Needed: a black window that closes a notch in a robot's front right corner and holds two cameras. Origin at the middle of the tub's underside, x forward, y left, mm.

- Notch ahead of x 258 and right of y −128, from z 344 to the rim at 418. Wall 3 thick, leaning in 1.5° downward; rim radius 110 about (252, −188), then 760 about (−370, 0).
- Depth camera with round ends, 124 × 29 × 26, two M4 95 apart in its back: centred on the wall at (326, −268), z 376, looking 47° right of ahead. It needs 30° of free view up and down. Its USB plug, 22 × 10, leaves the back 28 off centre, rearward.
- Fisheye camera, board 32 square, lens 14 across and 15 long, two 2.9 tapping screws at opposite corners of a 26 square: at (372, −158), z 376, 12° right of ahead.
- Nothing but the fisheye's surround may stand out of the skin.
- Rain and sun. 40 a year.

The hard point is a straight camera, 124 mm long, behind a corner of 110 mm radius. Over that length the skin falls back by 19.4 mm. I sink the camera's face 22 mm, so its ends stay just inside the skin. With 0.5 mm of clearance round it, the pocket leaves atan(15/22) = 34° of free view up and down.

The pocket has 3 mm walls and a 4 mm back with two screw holes and a 26 × 14 mm slot for the plug. The fisheye's board sits 13 mm behind the skin, and its lens ends level with a square boss 2 mm proud. Left open, the 0.5 mm round the depth camera would lead rain to the plug's slot and the screw holes, and the 0.3 mm round the lens would lead it to the fisheye's bare board. So I bed both cameras in sealant that stays soft, before the window is bonded into the tub: one on the pocket's back, round the slot and screw holes, the other round its lens.

Pockets at two angles in a curved shell suit printing. I use black PETG, built on the top edge with supports inside. The window, 5.5 mm thick, lies flush in the notch with 0.3 mm of play, and a lap 10 mm wide is bonded behind the wall.

The model, in CadQuery:

```python
"""Right corner bezel."""

import math
import cadquery as cq

SIDES = (-1, 1)
CLEAR = {3: 3.4, 4: 4.5, 5: 5.5, 6: 6.6, 8: 9, 10: 11, 16: 17.5}
TUB_L, TUB_W, TUB_H, END_R, CORNER_R, TUB_DRAFT, SHELL = 780, 596, 418, 760, 110, 1.5, 3
CORNER_Y = TUB_W / 2 - CORNER_R
CORNER_X = TUB_L / 2 - END_R + math.sqrt((END_R - CORNER_R) ** 2 - CORNER_Y**2)
WINDOW_Z, LENS_Z, BEZEL_LAP, BEZEL_PLAY = 344, 376, 10, 0.3
CORNER_WINDOW_X, CORNER_WINDOW_Y = 258, 128
DEPTH_CAMERA, DEPTH_SCREWS, DEPTH_ANGLE, DEPTH_SUNK = (124, 29, 26), 95, 47, 22
DEPTH_PLUG_X = -28
DEPTH_SLOT = (26, 14)
EYE_BOSS, EYE_D, EYE_BOARD, EYE_SCREWS, EYE_DEEP = (40, 40, 9), 14, 32, 26, 13
FRONT_EYE_ANGLE = 12


def sin(degrees):
    return math.sin(math.radians(degrees))


def cos(degrees):
    return math.cos(math.radians(degrees))


def tan(degrees):
    return math.tan(math.radians(degrees))


def polar(radius, angle):
    return radius * cos(angle), radius * sin(angle)


def panel(length, width, radius, at=(0, 0)):
    """A rounded rectangle about the given middle."""
    return cq.Sketch().push([at]).rect(length, width).reset().vertices().fillet(radius).reset()


def plan(inset, z):
    """The body's right front quarter seen from above: straight side, round corner, bowed end; so far inside the tub's top edge."""
    end_x = TUB_L / 2 - END_R
    joint = -math.degrees(math.atan2(CORNER_Y, CORNER_X - end_x))  # where the corner runs into the bowed end

    def on_corner(angle):
        x, y = polar(CORNER_R - inset, angle)
        return CORNER_X + x, y - CORNER_Y

    x, y = polar(END_R - inset, joint / 2)
    return (
        cq.Workplane("XY", origin=(0, 0, z))
        .moveTo(0, 0)
        .lineTo(0, inset - TUB_W / 2)
        .lineTo(CORNER_X, inset - TUB_W / 2)
        .threePointArc(on_corner((joint - 90) / 2), on_corner(joint))
        .threePointArc((end_x + x, y), (TUB_L / 2 - inset, 0))
        .close()
        .val()
    )


def wall_inset(z):
    return (TUB_H - z) * tan(TUB_DRAFT)


def walls(inset, z0, z1):
    """The solid that the tub's upright walls bound, so far inside their outer face."""
    sections = [plan(inset + wall_inset(z), z) for z in (z0, z1)]
    return cq.Workplane(obj=cq.Solid.makeLoft(sections, True))


def notch(grow=0):
    """The field in which the tub's rim is notched for the right corner window."""
    far = TUB_L / 2 + 20
    x0, x1, y0, y1 = CORNER_WINDOW_X - grow, far, -far, grow - CORNER_WINDOW_Y
    return cq.Workplane("XY").center((x0 + x1) / 2, (y0 + y1) / 2).rect(x1 - x0, y1 - y0).extrude(TUB_H)


def on_wall(centre, radius, angle, sunk=0):
    """A plane on the tub's outside at lens height: x level, y up, z looking out from the wall's centre of curvature."""
    x, y = polar(radius - wall_inset(LENS_Z) - sunk, angle)
    return cq.Plane(
        origin=(centre[0] + x, centre[1] + y, LENS_Z),
        xDir=(*polar(1, angle + 90), 0),
        normal=(*polar(1, angle), 0),
    )


POCKET_BACK = 4  # the depth camera is bedded on it in soft sealant, round slot and screw holes
EYE_HOLES = [(-EYE_SCREWS / 2, -EYE_SCREWS / 2), (EYE_SCREWS / 2, EYE_SCREWS / 2)]

seat = on_wall((CORNER_X, -CORNER_Y), CORNER_R, -DEPTH_ANGLE, DEPTH_SUNK + DEPTH_CAMERA[2])
eye = on_wall((TUB_L / 2 - END_R, 0), END_R, -FRONT_EYE_ANGLE, EYE_DEEP)


def depth_block(grow, offset=0):
    """The depth camera's outline, grown, drawn outward from its seat."""
    return (
        cq.Workplane(seat)
        .workplane(offset=offset)
        .slot2D(DEPTH_CAMERA[0] + 2 * grow, DEPTH_CAMERA[1] + 2 * grow)
        .extrude(CORNER_R / 2)
    )


def depth_rim(grow):
    """Picks the edges where the grown camera outline meets the tub's wall."""
    radius = DEPTH_CAMERA[1] / 2 + grow
    straight = (DEPTH_CAMERA[0] - DEPTH_CAMERA[1]) / 2

    def picked(edge):
        p = seat.toLocalCoords(edge.positionAt(0.5))
        off = math.hypot(max(abs(p.x) - straight, 0), p.y) - radius
        return p.z > 1 and abs(off) < 0.01 and abs(edge.tangentAt(0.5).dot(seat.zDir)) < 0.99

    return picked


face = (
    walls(0, WINDOW_Z + BEZEL_PLAY, TUB_H)
    .intersect(notch(-BEZEL_PLAY))
    .cut(walls(SHELL + 1, WINDOW_Z - 1, TUB_H + 1))
)

lap = (
    notch(BEZEL_LAP)
    .cut(walls(2 * SHELL - 0.5, WINDOW_Z - 2 * BEZEL_LAP, TUB_H + 1))
    .union(depth_block(3.5, -POCKET_BACK))
)
lap = lap.edges().filter(depth_rim(3.5)).fillet(2)
lap = lap.union(
    cq.Workplane(eye).placeSketch(panel(EYE_BOARD + 2, EYE_BOARD + 2, 3)).extrude(EYE_DEEP)
).intersect(walls(SHELL + 0.1, WINDOW_Z - BEZEL_LAP, TUB_H))

window = face.union(lap)

# depth camera
window = window.cut(depth_block(0.5))
window = window.edges().filter(depth_rim(0.5)).fillet(1)
window = window.cut(
    cq.Workplane(seat)
    .pushPoints([(side * DEPTH_SCREWS / 2, 0) for side in SIDES])
    .circle(CLEAR[4] / 2)
    .extrude(-POCKET_BACK)
)
window = window.cut(
    cq.Workplane(seat).placeSketch(panel(*DEPTH_SLOT, 3, (DEPTH_PLUG_X, 0))).extrude(-POCKET_BACK)
)

# eye
window = window.union(
    cq.Workplane(eye).workplane(offset=EYE_DEEP - 4).placeSketch(panel(*EYE_BOSS)).extrude(6)
)
boss_middle = eye.toWorldCoords((0, 0, EYE_DEEP + 2)).toTuple()
window = window.faces(cq.selectors.NearestToPointSelector(boss_middle)).edges().fillet(1)
window = window.cut(
    cq.Workplane(eye).circle((EYE_D + 0.6) / 2).extrude(EYE_DEEP + 2)
)  # soft sealant closes the gap round the lens
window = window.cut(cq.Workplane(eye).pushPoints(EYE_HOLES).circle(2.3 / 2).extrude(9))

result = window
```
